This body tilts ±120° in a 90 mm wide fork and houses a robot's last motor; measure from where the tilt axis crosses the tool axis. The motor, 40 mm square and 100 mm long, hangs from a ring that joins 52 mm ahead with four M4 and two Ø3 pins, and its leads arrive from the far side, where a clip holds them with one M3; a gasketed Ø80 lid closes the rear, 52 mm behind, with four M3; on the near side a Ø90 reducer flange seats 24 mm out, with a Ø3 pin and ten M3 on Ø82, the screws in two groups above and below, and a 70 × 90 × 7 seal goes into the same bore outside it; on the far side go a 50 × 65 × 7 bearing, its inner face 29.5 mm out, and a 50 × 65 × 6 seal. A fixed Ø6 pin, 42 mm behind the tilt axis and reaching in to 39.5 mm from the centre, must stop the tilt just past its range; peak torque is 51 N m, coolant sprays it, and 400 are made a year.

Two crossing hollow cylinders are a natural core job, so the body is sand cast in A356 and bored for its fits. The barrel is Ø98 and 87 mm wide, leaving 1.5 mm to each side of the fork. The neck is Ø80 and 104 mm long, enough to enclose the motor.

A 43 mm square passage runs right through, 1.5 mm clear of the motor all round, with a side channel for its leads. The reducer's two groups of screws fall above and below that passage, where there is metal.

The ring's M4 screws come from behind, down Ø8 holes that leave 14 mm of casting under the heads, so nothing shows in front.

The stop needs no extra piece: a groove 8 mm wide and 5 mm deep in the far face follows the pin at 42 mm radius. It runs 121.6° each way, and with 1 mm of play the pin meets its ends at 123°.

CAD program (CadQuery, mm):

```python
"""Wrist."""

import math
import cadquery as cq

DRAFT = 0.015  # mm a mm on cast walls
TIGHT = 0.0004  # of its diameter: a bearing's seat in aluminium still grips it 40 K above the room
SEATED = 0.85
MARK_D = 2
MARK_L = 6
SPOT = 2  # cast floors stand so much above the seats that are faced in them
PANEL_T = 3
WRIST_R, WRIST_Y, WRIST_X, NECK_R = 49, 43.5, 52, 40
WRIST_POCKET, WRIST_BORES, WRIST_FLOOR = 21.5, (38, 59), 21
STOP5_R = 42
TRACK_W, TRACK_DEPTH, TRACK_HALF = 8, 5, 121.6  # the pin meets its ends at 123 degrees
MARK_5_AT = 12

# flat strain wave reducer size 20, 80:1, with cross roller bearing
GEAR_5_D, GEAR_5_FLANGE, GEAR_5_PCD, GEAR_5_LENGTH = 90, 7, 82, 19
GEAR_5_ANGLES = [a + k * 22.5 for a in (45, 225) for k in range(5)]
BEARING_5_D, BEARING_5_WIDTH = 65, 7  # ball bearing 6810-2RS C3 50x65x7
FAR_SEAL_WIDTH = 6  # outboard of the support bearing
SEAL_GAP = 0.5  # on both sides of a far seal
J5_Y = -43
CLIP_T = 1
THREAD = {3: 0.5, 4: 0.7}
CLEAR = {3: 3.4, 4: 4.5}
SINK = {3: 6, 4: 8}
DOWEL_L = {3: 12}  # ISO 2338
POINT = math.tan(math.radians(20))  # a 140 degree drill


def polar(r, angle):
    return r * math.cos(math.radians(angle)), r * math.sin(math.radians(angle))


def side(y, x=0, z=0):
    """The plane at y that looks away from the middle, its own y upward."""
    return cq.Plane(origin=(x, y, z), xDir=(-1 if y > 0 else 1, 0, 0), normal=(0, 1 if y > 0 else -1, 0))


def spun(plane, profile, points=((0, 0),)):
    """A half section of (radius, height) corners, revolved and set at each point of the plane."""
    tool = cq.Workplane("XZ").polyline(profile).close().revolve(360, (0, 0, 0), (0, 1, 0)).val()
    return cq.Workplane(plane).pushPoints(list(points)).eachpoint(lambda loc: tool.moved(loc), True)


def drilled(plane, points, d, core, depth, past):
    """Blind holes, finished to depth, whose core drill goes further."""
    r, c = d / 2, core / 2
    end = -depth - past
    return spun(plane, [(0, 0), (r, 0), (r, -depth), (c, -depth), (c, end), (0, end - c * POINT)], points)


def tapped(plane, points, m, grip, length):
    """Threads for screws whose heads bear grip above the plane."""
    depth = round(length - grip + 2 * THREAD[m], 1)
    return drilled(plane, points, m, m - THREAD[m], depth, 2 * THREAD[m])


def reamed(plane, points, d, depth):
    return drilled(plane, points, d, d - 0.2, depth, 1)


def seat(plane, d, depth, lead=0.5):
    """A round seat that sinks into a plane, with its lead-in."""
    r = d / 2
    return spun(plane, [(0, 0), (r + lead, 0), (r, -lead), (r, -depth), (0, -depth)])


REAR = cq.Plane(origin=(-WRIST_X, 0, 0), xDir=(0, -1, 0), normal=(-1, 0, 0))
FRONT = cq.Plane(origin=(WRIST_X, 0, 0), xDir=(0, 1, 0), normal=(1, 0, 0))

RING_BOLTS = [(7, -33), (7, 33), (-12, -31.5), (-12, 31.5)]
RING_M, RING_GRIP = 4, 14
RING_DOWELS = [(-24, -24), (30, 17)]
LID_BOLTS = [(26, -22), (26, 22), (-31, -15), (-31, 15)]


def wrist_skin():
    body = (
        cq.Workplane("YZ")
        .polyline([
            (-WRIST_Y, 0),
            (-WRIST_Y, -WRIST_R),
            (0, -WRIST_R - 1.6 * WRIST_Y * DRAFT),
            (WRIST_Y, -WRIST_R),
            (WRIST_Y, 0),
        ])
        .close()
        .revolve(360, (0, 0, 0), (1, 0, 0))
    )
    neck = cq.Workplane("YZ", origin=(-WRIST_X, 0, 0)).circle(NECK_R).extrude(2 * WRIST_X)
    return body.union(neck)


def wrist_pocket():
    """The room round the J6 motor, with the way for its cable."""
    p = WRIST_POCKET
    return (
        cq.Workplane("YZ", origin=(-WRIST_X, 0, 0))
        .polyline([(-p, -p), (p, -p), (p, -9), (32, -9), (32, 9), (p, 9), (p, p), (-p, p)])
        .close()
        .extrude(2 * WRIST_X)
        .edges("|X and (>Y or >Z or <Z)")
        .fillet(4)
        .edges(cq.selectors.BoxSelector((-1, p - 0.1, -10), (1, p + 0.1, 10)))
        .fillet(3)
    )


def wrist_room():
    far_d = WRIST_BORES[1] - 2 * SPOT
    far_bore = cq.Workplane(side(WRIST_Y)).circle(far_d / 2).extrude(WRIST_FLOOR + SPOT - WRIST_Y)
    far_way = (
        cq.Workplane(side(WRIST_Y))
        .circle(far_d / 2)
        .extrude(WRIST_FLOOR - 1 - WRIST_Y)
        .intersect(cq.Workplane("XY").box(2 * WRIST_R, 2 * WRIST_R, 2 * WRIST_POCKET))
    )
    near_bore = cq.Workplane(side(-WRIST_Y)).circle(WRIST_BORES[0] / 2).extrude(WRIST_POCKET - 1 - WRIST_Y)
    return wrist_pocket().union(far_bore).union(far_way).union(near_bore)


def stop_track():
    """A curved groove with round ends; it runs half degrees each way from the x axis of its plane."""
    w, h = TRACK_W / 2, TRACK_HALF
    r0, r1 = STOP5_R - w, STOP5_R + w
    tip = math.hypot(STOP5_R, w)
    turn = h + math.degrees(math.atan2(w, STOP5_R))
    return (
        cq.Workplane(side(WRIST_Y))
        .moveTo(*polar(r1, -h))
        .threePointArc((r1, 0), polar(r1, h))
        .threePointArc(polar(tip, turn), polar(r0, h))
        .threePointArc((r0, 0), polar(r0, -h))
        .threePointArc(polar(tip, -turn), polar(r1, -h))
        .close()
        .extrude(-TRACK_DEPTH)
    )


BEARING_5_Y = WRIST_Y - FAR_SEAL_WIDTH - 2 * SEAL_GAP - BEARING_5_WIDTH


def make_wrist():
    wrist = wrist_skin().cut(wrist_room())

    # near side
    gear_y = J5_Y + GEAR_5_LENGTH
    gear_r = GEAR_5_PCD / 2
    wrist = (
        wrist.cut(seat(side(-WRIST_Y), GEAR_5_D, WRIST_Y + gear_y))
        .cut(tapped(side(gear_y), [polar(gear_r, a) for a in GEAR_5_ANGLES], 3, GEAR_5_FLANGE, 12))
        .cut(reamed(side(gear_y), [polar(gear_r, 101)], 3, DOWEL_L[3] / 2))
    )

    # far side
    wrist = (
        wrist.cut(seat(side(WRIST_Y), round(BEARING_5_D * (1 - TIGHT), 2), WRIST_Y - BEARING_5_Y))
        .cut(cq.Workplane(side(BEARING_5_Y)).circle(WRIST_BORES[1] / 2).extrude(WRIST_FLOOR - BEARING_5_Y))
        .cut(tapped(side(WRIST_FLOOR, z=WRIST_POCKET + 3), [(0, 0)], 3, 2 * CLIP_T, 6))
        .cut(stop_track())
    )

    # rear
    wrist = (
        wrist.copyWorkplane(cq.Workplane(REAR))
        .pushPoints(RING_BOLTS)
        .cboreHole(CLEAR[RING_M], SINK[RING_M], 2 * WRIST_X - RING_GRIP)
        .cut(tapped(REAR, LID_BOLTS, 3, PANEL_T + SEATED, 8))
    )

    # front
    wrist = wrist.cut(reamed(FRONT, RING_DOWELS, 3, DOWEL_L[3] - 4))

    # joint mark on the near rim
    mark = (
        cq.Workplane(side(-WRIST_Y))
        .moveTo(*polar(WRIST_R, MARK_5_AT))
        .circle(MARK_D / 2)
        .extrude(-MARK_L)
    )
    return wrist.cut(mark, clean=False)


result = make_wrist()
```
